A hydraulic motor with a friction wheel hangs beside a ring-shaped frame, and a pair of these parts, 120 mm to each side of the wheel's axis, carries its shelf from the frame's skirt; with two motors on a machine, 24 are needed a year. In the part's plane the skirt's outer face lies 28 mm inboard of the wheel's axis, and covers heights from 26 to 123 mm above the underside of the shelf's rail, which is 12 mm thick and ends 60 mm outboard of the axis. Up to 63 mm above that underside the skirt is cut away for the wheel, to 119 mm on each side of the wheel's axis. A wheel guard is held by two M6 screws 28 mm above that underside, 5 mm inboard and 27 mm outboard of the axis, and a branch may catch the shelf's edge, 100 mm from the skirt, with 1.5 kN sideways.

Motor and wheel are light; a branch that catches the shelf is the real load. Shared by the pair, it bends each gusset across its thickness with 750 N × 100 mm = 75 N m.

The weld on the skirt is 86 mm high, but along its lower 37 mm the wheel's opening leaves 3 mm of the gusset's thickness with no skirt behind it. The upper 49 mm alone, in 8 mm plate, gives a section modulus of 523 mm³ and 143 MPa, which S355 still takes, at 40% of its yield strength.

The foot is 88 mm long, from the skirt to the rail's outer end, so the rail is welded along nearly its whole length. The gusset rises 112 mm at the skirt and slopes down to 15 mm at the outer end, where little load is left.

It is a flat laser-cut blank. Two 6.6 mm holes pass the guard's screws. With no bends or threads, the same piece serves both sides of both motors.

The model, in FreeCAD:

```python
"""Shelf gusset."""

import math

import FreeCAD as App
import Part
from FreeCAD import Vector


def grid(xs, ys):
    return [(x, y) for x in xs for y in ys]


CLEAR = {3: 3.4, 4: 4.5, 5: 5.5, 6: 6.6, 8: 9, 10: 11, 12: 13.5, 16: 17.5, 20: 22}
RING_R = (615, 805)
RING_TOP = (918, 921)
ROOT_T = 8
BAND_R = 730
WHEEL_R = 100
WHEEL_SQUEEZE = 5
WHEEL_AT = BAND_R + WHEEL_R - WHEEL_SQUEEZE
MOTOR_Z = 794
MOTOR_SHELF_T = 12
MOTOR_SHELF_Y = 120
NIP_T = 3
WHEEL_HOOD_H = 56
SHELF_RAIL_Z = MOTOR_Z + MOTOR_SHELF_T + NIP_T
WHEEL_HOOD_SCREWS = grid((-5, 27), (WHEEL_HOOD_H / 2,))


def mid(t, plane=App.Placement()):
    """The plane from which a plate t thick lies evenly about the given one."""
    return plane * App.Placement(Vector(0, 0, -t / 2), App.Rotation())


def holes(d, points, t):
    return [Part.makeCylinder(d / 2, t + 2, Vector(x, y, -1)) for x, y in points]


def make_shelf_gusset():
    x, top = math.sqrt(RING_R[1] ** 2 - (MOTOR_SHELF_Y - ROOT_T / 2) ** 2) - WHEEL_AT, RING_TOP[1] - SHELF_RAIL_Z
    points = [(x, 0), (60, 0), (60, 15), (x + 15, top), (x, top)]
    outline = Part.makePolygon([Vector(px, py, 0) for px, py in points + points[:1]])
    gusset = Part.Face(outline).extrude(Vector(0, 0, ROOT_T))
    gusset = gusset.cut(holes(CLEAR[6], WHEEL_HOOD_SCREWS, ROOT_T))
    return gusset.transformed(mid(ROOT_T).toMatrix())


result = make_shelf_gusset()
Part.show(result)
```
